A small cover is needed to close the gap between two sliding jaws on a gripper, keep a 1 mm probe out and hold grease in. It carries no load. Datum: centre of the gripper, on the top face of the two rails it lies on.

The jaws move along X and their tails pass beneath the cover. They are 13.8 mm wide in Y and stand 2.3 mm above the rails. At full opening the tails have drawn back to X ±4.4. Between them a driver rises to 1.9 mm above the rails.

The rails have M2 threads at Y ±11 for countersunk screws with 3.8 mm heads. The cover comes off for greasing. Finger feet close to X ±6, and there is 7 mm of height above the rails.

The gripper works indoors. Plan for 1,500 covers a year.

With no load to carry, the cover can be plastic. I mould it in PA6, and 1,500 a year of one small shape keeps a simple tool in use. Everything draws along Z, the walls with 1° of draft, so the tool needs no slides.

The width is 8.8 mm. That just reaches the jaws' tails when they are open, and it leaves 1.6 mm to each finger foot when closed. A tunnel 14.3 mm wide and 2.55 mm high lets the tails through with 0.25 mm of play, far too little for a 1 mm probe. It also clears the driver by 0.65 mm.

The roof and the walls at their base are 1.25 mm thick, which makes the cover 3.8 mm high. The underside is hollow beyond the tunnel, with a 4 mm wide boss at each screw that joins the end wall. Countersinks take the screw heads just below the top.

The model, in OpenSCAD:

```openscad
// Cover. z = 0 is the face that lies on the rails.

$fn = 96;
eps = 0.01;

M2 = 2;
RAIL_H = 5.2;
COVER_SCREW_Y = 11;
JAW_W = 13.8;
JAW_TOP = 7.5;
COVER_L = 29.5;
COVER_W = 8.8;
COVER_H = 3.8;
COVER_R = 1.5;
COVER_EDGE = 1;
DRAFT = 1;
COVER_HOLE_D = 2.3;
COVER_SINK_D = 4;
COVER_SCREW_SUNK = 0.1;
TUNNEL_PLAY = 0.25;  // round the jaws' tails
TUNNEL_R = 0.4;
COVER_BOSS_D = 4;
COVER_CORNER_R = 0.5;
COVER_ROOT_R = 0.35;
SUNK_H = 1.2;
TUNNEL_H = JAW_TOP - RAIL_H + TUNNEL_PLAY;
COVER_WALL = COVER_H - TUNNEL_H;
COVER_SEAT_Z = COVER_H - COVER_SCREW_SUNK - SUNK_H + (COVER_HOLE_D - M2) / 2;  // lower rim of the countersink

function arc(centre, r, from, to, steps) =
    [for (i = [0:steps]) let (a = from + (to - from) * i / steps) centre + r * [cos(a), sin(a)]];

module cover_outside() {
    edge_z = COVER_H - COVER_EDGE * cos(DRAFT);  // lower rim of the chamfer
    edge_r = COVER_R - edge_z * tan(DRAFT);
    top_r = COVER_R - COVER_H * tan(DRAFT) - COVER_EDGE;
    hull()
        for (x = [-1, 1], y = [-1, 1])
            translate([x * (COVER_W / 2 - COVER_R), y * (COVER_L / 2 - COVER_R), 0]) {
                cylinder(h = edge_z, r1 = COVER_R, r2 = edge_r);
                translate([0, 0, edge_z])
                    cylinder(h = COVER_H - edge_z, r1 = edge_r, r2 = top_r);
            }
}

module screw_hole() {
    rim_z = COVER_SEAT_Z + (COVER_SINK_D - COVER_HOLE_D) / 2;
    top_z = COVER_H + eps;
    rotate_extrude()
        polygon([[0, -eps], [COVER_HOLE_D / 2, -eps], [COVER_HOLE_D / 2, COVER_SEAT_Z], [COVER_SINK_D / 2, rim_z],
                 [COVER_SINK_D / 2 + (top_z - rim_z) * tan(DRAFT), top_z], [0, top_z]]);
}

// Outline of the hollow, its walls moved inwards by inset
function hollow_outline(inset) =
    let (
        r = COVER_CORNER_R - inset,
        x_wall = COVER_W / 2 - COVER_WALL - COVER_CORNER_R,
        x_boss = COVER_BOSS_D / 2 + COVER_CORNER_R,
        y = COVER_L / 2 - COVER_WALL - COVER_CORNER_R,
        half = concat(
            arc([x_wall, y], r, 0, 90, 16),
            arc([x_boss, y], r, 90, 180, 16),
            arc([0, COVER_SCREW_Y], COVER_BOSS_D / 2 + inset, 0, -180, 48),
            arc([-x_boss, y], r, 0, 90, 16),
            arc([-x_wall, y], r, 90, 180, 16)
        )
    )
    [for (side = [1, -1], p = half) side * p];

// Hollow underside, with a boss for each screw against the end wall
module hollow() {
    root_z = TUNNEL_H - COVER_ROOT_R;
    root_inset = root_z * tan(DRAFT) + COVER_ROOT_R / cos(DRAFT);
    // [inset, z] up the drafted wall and round the root fillet
    levels = concat([[-eps * tan(DRAFT), -eps]],
                    arc([root_inset, root_z], COVER_ROOT_R, 180 - DRAFT, 90, 16));
    n = len(hollow_outline(0));
    top = (len(levels) - 1) * n;
    polyhedron(
        points = [for (level = levels, p = hollow_outline(level[0])) [p[0], p[1], level[1]]],
        faces = concat(
            [[for (i = [0:n - 1]) i]],
            [[for (i = [n - 1:-1:0]) top + i]],
            [for (k = [0:n:top - n], i = [0:n - 1], upper = [0, 1])
                let (a = k + i, b = k + (i + 1) % n)
                upper == 1 ? [a, a + n, b + n] : [a, b + n, b]]
        ),
        convexity = 6
    );
}

// Tunnel for the jaws' tails
module tunnel() {
    width = JAW_W + 2 * TUNNEL_PLAY;
    round_z = TUNNEL_H - TUNNEL_R;
    round_y = width / 2 - round_z * tan(DRAFT) - TUNNEL_R / cos(DRAFT);
    hull() {
        translate([-COVER_W, -width / 2, -eps])
            cube([2 * COVER_W, width, eps]);
        for (y = [-round_y, round_y])
            translate([-COVER_W, y, round_z])
                rotate([0, 90, 0])
                    cylinder(h = 2 * COVER_W, r = TUNNEL_R);
    }
}

difference() {
    cover_outside();
    hollow();
    tunnel();
    for (y = [COVER_SCREW_Y, -COVER_SCREW_Y])
        translate([0, y, 0])
            screw_hole();
}
```
